One person carries a 16.3 kg mower by this handle, in a recess at its rear. Datum: the recess floor, on the centre line, level with the front screw holes.

The recess floor is 202 mm wide at its front end, 13 mm ahead, and about 208 mm at the open rear. Stay below 63 mm height, where the rear edge of the mower's top shell hangs over the handle, about 35 mm behind. Screw points lie 80 mm to each side, at 0 and 52 mm behind: the front pair is driven from above into posts below the floor, the rear pair from below.

A safety bar, 115 mm wide, must lie under the whole grip. It hinges on 3 mm pins, 5 mm ahead and 30 mm high, with eyes that end 59.5 mm to each side. Its flat top is at 30 mm height and rises 7.5° until it bears on the grip. Two lips stand on it over its full width: one ahead of the grip, 17 to 19.5 mm behind and up to 46 mm height, and one 39.5 to 42 mm behind and up to 35 mm, which needs room to rise to 41 mm. A 7 mm spring, 20 mm long, stands on it 26.5 mm behind.

Design for 480 N upward on the grip, and 80 N at each pin when the mower hangs nose down. Rain and sun; 60,000 a year.

The load is high and the walls must stay thin enough to mould, so the material is PA6-GF30.

The handle is a bridge, 196 mm wide and 60 mm high, on two hollow feet. Fingers pass under it through a 120 mm opening. The grip starts 35 mm above the floor, which leaves the safety bar 5 mm to rise.

The grip is an open trough, 25 mm deep. Counting only two of its 3 mm walls, 480 N spread over 120 mm gives 480 × 120 / 8 / (6 × 25² / 6) = 12 MPa, far below what the material bears.

Front screws go down through the feet. The rear ones come up into posts behind the sloping face, so the face stays clean. The face has shallow grooves at a 5 mm pitch.

Two lugs beside the opening take the bar's pins, and side pins in the mould core their holes. A round pocket in the trough seats the spring. Everything else opens up or down.

CAD program (CadQuery, mm):

```python
"""Handle. The fingers go in under the sloping rear face and close round the grip, which is a trough between two hollow feet.

Z is up and +y points to the rear. The origin lies on the ground under the mower's rear axle, so the brief's datum is at (0, 62, 178).
"""

import math
import cadquery as cq

THICK, WALL, THIN = 3.5, 3, 2.5
COVE = 1.2
SHUT_LEAN = 4  # of an edge along which a mould's halves shut on each other
PILOT = {2.9: 2.3, 3.5: 2.8, 4.2: 3.3}  # cored holes for thread-forming screws
CLEAR = {2.9: 3.3, 3: 3.4, 3.5: 4, 4: 4.5, 4.2: 4.7, 6: 6.6}
BOSS = {2.9: 6, 3.5: 7, 4.2: 8.4}
PIN_EYE = 3.2
SPRING_D = 7
BAR_SPRING = (0.5, 20, 30)
RECESS_Z = 178
HANDLE_W, HANDLE_TOP, HANDLE_FACE = 196, 238, [(121.5, RECESS_Z), (120.8, 188), (99.5, 238)]  # its face is the sloping, grooved wall at the rear: y, z
HANDLE_RIBS, HANDLE_RIB_PITCH = 37, 5
GRIP_W, GRIP_Y, GRIP_Z, HANDLE_TOE, HANDLE_SCREWS = 120, 82, 213, 52, [(80, 62), (80, 114)]
GRIP_HINGE = (57, 208)
GRIP_EYE = (7.6, 51.5, 59.5)
GRIP_SPRING_Y = 88.5


def tan(degrees):
    return math.tan(math.radians(degrees))


def rect(x0, x1, y0, y1, r=0):
    return [(x0, y0, r), (x1, y0, r), (x1, y1, r), (x0, y1, r)]


def outline(corners, inset=0, level=0, plane="XY"):
    """A closed wire through corners (u, v, radius), moved inward by inset."""
    points = [cq.Vector(c[0], c[1], 0) for c in corners]
    sense = math.copysign(1, sum(a.cross(b).z for a, b in zip(points, points[1:] + points[:1])))
    wire = cq.Workplane(plane).workplane(offset=level)
    for k, (point, corner) in enumerate(zip(points, corners)):
        a = (point - points[k - 1]).normalized()
        b = (points[(k + 1) % len(points)] - point).normalized()
        turn = math.atan2(a.cross(b).z, a.dot(b))
        tip = point + cq.Vector(-a.y - b.y, a.x + b.x, 0) * (sense * inset / (1 + a.dot(b)))
        r = max(corner[2] - inset * sense * math.copysign(1, turn), 0.25) if len(corner) > 2 and corner[2] else 0
        reach = r * math.tan(abs(turn) / 2)
        start = tip - a * reach
        wire = wire.lineTo(start.x, start.y) if k else wire.moveTo(start.x, start.y)
        if r:
            middle = tip + (b - a).normalized() * (r * (1 / math.cos(turn / 2) - 1))
            end = tip + b * reach
            wire = wire.threePointArc((middle.x, middle.y), (end.x, end.y))
    return wire.close()


def pad(corners, z0, z1, draft=1, inset=0):
    """An outline carried from z0 to z1, narrowing by its draft."""
    if not draft:
        return outline(corners, inset, z0).extrude(z1 - z0)
    ends = [outline(corners, inset, z0).val(), outline(corners, inset + abs(z1 - z0) * tan(draft), z1).val()]
    return cq.Workplane(obj=cq.Solid.makeLoft(ends, True))


def across(corners, reach=300, inset=0):
    """A side outline (y, z) carried right across the mower."""
    return outline(corners, inset, -reach, "YZ").extrude(2 * reach)


def peg(x, y, d, z0, z1, draft):
    """A round post or hole, d across at z0."""
    height = abs(z1 - z0)
    way = cq.Vector(0, 0, math.copysign(1, z1 - z0))
    return cq.Workplane(obj=cq.Solid.makeCone(d / 2, d / 2 - height * tan(draft), height, cq.Vector(x, y, z0), way))


def boss(x, y, size, root, top):
    """A screw boss with its nominal diameter at the top."""
    return peg(x, y, BOSS[size] + 2 * abs(top - root) * tan(0.6), root, top, 0.6)


def pilot(x, y, size, mouth, end):
    """The cored hole for a thread-forming screw."""
    return peg(x, y, PILOT[size] + 0.1, mouth, end, 0.6)


def coved(room, radius, *mouths):
    """A pocket's room with its corners rounded, but for those round its mouths, which lie at these heights."""
    solid = room.val()

    def corner(edge):
        middle = edge.positionAt(0.5)
        if any(abs(middle.z - z) <= 0.01 for z in mouths):
            return False
        one, other = [face.normalAt(middle) for face in edge.ancestors(solid, "Face").Faces()]
        return one.getAngle(other) > math.radians(30)

    return room.edges().filter(corner).fillet(radius)


def cell(side, x0, x1, z0, z1):
    return across(side).intersect(pad(rect(x0, x1, 30, 140), z0, z1, 0.6))


def handle_body(depth=0):
    """A wedge that fills the tail's recess, depth below its faces."""
    side = [(HANDLE_TOE, RECESS_Z), *HANDLE_FACE, (GRIP_Y - 2, HANDLE_TOP), (HANDLE_TOE + 6, RECESS_Z + 8), (HANDLE_TOE + 8 * tan(SHUT_LEAN), RECESS_Z + 8)]
    return across(side, inset=depth).intersect(pad(rect(-HANDLE_W / 2, HANDLE_W / 2, 40, 130), RECESS_Z - 1, HANDLE_TOP + 1, 0.6, depth))


(foot, knee, top), (front, rear), w, grip, lid = HANDLE_FACE, HANDLE_SCREWS, HANDLE_W / 2, GRIP_W / 2, HANDLE_TOP + 1
web, low, (hy, hz), eye, seat = top[0] - 7.5, RECESS_Z - 1, GRIP_HINGE, GRIP_EYE[0] / 2, GRIP_HINGE[1] + BAR_SPRING[1]
fingers = [(30, low), (140, low), (140, GRIP_Z), (GRIP_Y + 0.5, GRIP_Z, 7), (GRIP_Y - 0.5, lid), (30, lid)]
trough = [(GRIP_Y + WALL - 0.5, lid), (GRIP_Y + WALL + 0.4, GRIP_Z + WALL, 4), (web - 0.5, GRIP_Z + WALL), (web, lid)]
hollow = [(web + 2.2, low), (foot[0] - WALL, low), (knee[0] - WALL, knee[1] - 0.6), (top[0] - 2, top[1] - WALL), (web + 2.9, top[1] - WALL)]
lug = across([(hy - eye - 0.5, RECESS_Z + 2), (hy + 14, RECESS_Z + 2), (hy + eye, hz + eye, 3.5), (hy - eye, hz + eye, 3.5)])
inner = across([(40, low), (foot[0] - 1, low), (knee[0] - 1, knee[1]), (top[0] - 1, top[1]), (40, top[1])])
xs = [(k - HANDLE_RIBS // 2) * HANDLE_RIB_PITCH for k in range(HANDLE_RIBS)]
grooves = [pad(rect(x - 1, x + 1, top[0] - 0.3, 130), GRIP_Z + WALL if abs(x) < grip + WALL else knee[1] + WALL, lid, 0).val() for x in xs]

handle = (
    handle_body()
    .cut(coved(cell(fingers, -grip, grip, low, lid), COVE, low, lid))
    .cut(cq.Workplane(obj=cq.Compound.makeCompound(grooves)).cut(handle_body(0.6)))
)
for x in (0.5 - grip, 0.5 - grip / 2, 0.5, 0.5 + grip / 2):
    handle = handle.cut(coved(cell(trough, x + 1, x + grip / 2 - 2, lid, low), COVE, lid))
handle = handle.cut(coved(cell(hollow, 0.2 - grip, grip - 0.2, low, lid), COVE, low))

for s in (1, -1):
    pocket = pad(rect(s * (grip + 2), s * (w - 3), HANDLE_TOE + 2.4, web, 2), lid, RECESS_Z + THICK, 0.6)
    handle = (
        handle.cut(pocket.faces("<Z").edges().fillet(COVE))
        .cut(coved(cell(hollow, s * (grip + 2.6), s * (w - 2.6), low, lid), COVE, low))
        .union(boss(s * rear[0], rear[1], 4.2, GRIP_Z + 5, RECESS_Z).intersect(inner))
        .cut(cq.Workplane("XY", origin=(s * front[0], front[1], RECESS_Z)).circle(CLEAR[4.2] / 2).extrude(THICK))
        .cut(pilot(s * rear[0], rear[1], 4.2, RECESS_Z, RECESS_Z + 17))
    )

# The grip bar's lugs, and the seat of its spring
for s in (1, -1):
    handle = handle.union(lug.intersect(pad(rect(s * (grip + 0.2), s * (grip + 3.4), 40, 80), RECESS_Z + 1, hz + eye + 1, 0.6)))
handle = (
    handle.union(peg(0, GRIP_SPRING_Y, SPRING_D + 6.4, GRIP_Z, seat + THIN, 1).intersect(across(trough, inset=-1)))
    .cut(peg(0, GRIP_SPRING_Y, SPRING_D + 1.4, GRIP_Z, seat, 1))
    .cut(cq.Workplane("YZ", origin=(-w, hy, hz)).circle(PIN_EYE / 2).extrude(2 * w))
)

result = handle
```
